Sheets like this are stacked into the core of a small single-phase fan motor, with the magnet turning outside.

- Magnet: four poles, 26 mm bore. Leave at least 0.4 mm of air.
- Field: 500 Hz at full speed.
- The core is glued on a tube of 9.95 mm diameter.
- Four coils, each 24 turns of 0.5 mm wire, wound by needle through the slot openings. Insulation takes up 0.75 mm along the slot walls.
- With the current off, the rotor must come to rest where the motor can start again.
- The sheets have to hold together as a pack before winding, with no added fastener.
- 4 million a year.

Eddy currents at 500 Hz call for thin electrical steel: M400-50A, 0.5 mm. Four million a year pays for a progressive die that also builds the pack. It half-shears four pegs, 1 mm wide and 0.25 mm high, and each locks into the next sheet. They sit at the roots of the teeth, where the steel is widest.

The 10 mm bore leaves 0.05 mm on the diameter for glue. Four teeth, 4 mm wide, join a ring 1.8 mm thick. The 2 mm slot openings admit the winding needle.

Each pole face falls from 12.5 to 12.2 mm radius, so the air gap grows from 0.5 to 0.8 mm. The magnet settles toward the narrow side, off the dead point where a single-phase motor has no torque. Corners are rounded by 0.25 mm, which spares the die.

CAD program (CadQuery, mm):

```python
"""Lamination."""

from math import cos, radians, sin
import cadquery as cq

POLES = 4
SHEET_T = 0.5
STATOR_BORE, YOKE_R, SHOE_R, TOOTH, SLOT_MOUTH = 10, 6.8, 11, 4, 2
PEG_R, PEG_D, PEG_H, PEG_GRIP = 6.7, 1, 0.25, 0.02  # half-sheared pegs, by which the die locks the sheets into one pack, all the same way up
SHOE_FACE = [(12.5, -45), (12.45, 0), (12.2, 45)]  # the tapered air gap parks the rotor where it can start


def polar(r, angle):
    return (r * cos(radians(angle)), r * sin(radians(angle)))


def slots():
    """The four winding slots."""
    teeth = cq.Workplane("XY").polarArray(SHOE_R, 0, 360, POLES).rect(SHOE_R, TOOTH).extrude(SHEET_T)
    return cq.Workplane("XY").circle(SHOE_R).circle(YOKE_R).extrude(SHEET_T).cut(teeth)


def slot_mouths():
    return (
        cq.Workplane("XY")
        .polarArray(SHOE_R, 180 / POLES, 360, POLES)
        .rect(4, SLOT_MOUTH)
        .extrude(SHEET_T)
    )


def pegs(diameter, z):
    return (
        cq.Workplane("XY", origin=(0, 0, z))
        .polarArray(PEG_R, 0, 360, POLES)
        .circle(diameter / 2)
        .extrude(PEG_H)
    )


faces = [[polar(r, a + k * 360 / POLES) for r, a in SHOE_FACE] for k in range(POLES)]
sheet = cq.Workplane("XY").moveTo(*faces[0][0])
for face, following in zip(faces, faces[1:] + faces[:1]):
    sheet = sheet.threePointArc(face[1], face[2]).lineTo(*following[0])

lamination = (
    sheet.close()
    .extrude(SHEET_T)
    .cut(slots())
    .cut(slot_mouths())
    .edges("|Z")
    .fillet(SHEET_T / 2)
    .faces(">Z")
    .workplane(origin=(0, 0, 0))
    .hole(STATOR_BORE)
    .union(pegs(PEG_D, SHEET_T))
    .cut(pegs(PEG_D - PEG_GRIP, 0))
)

result = lamination
```
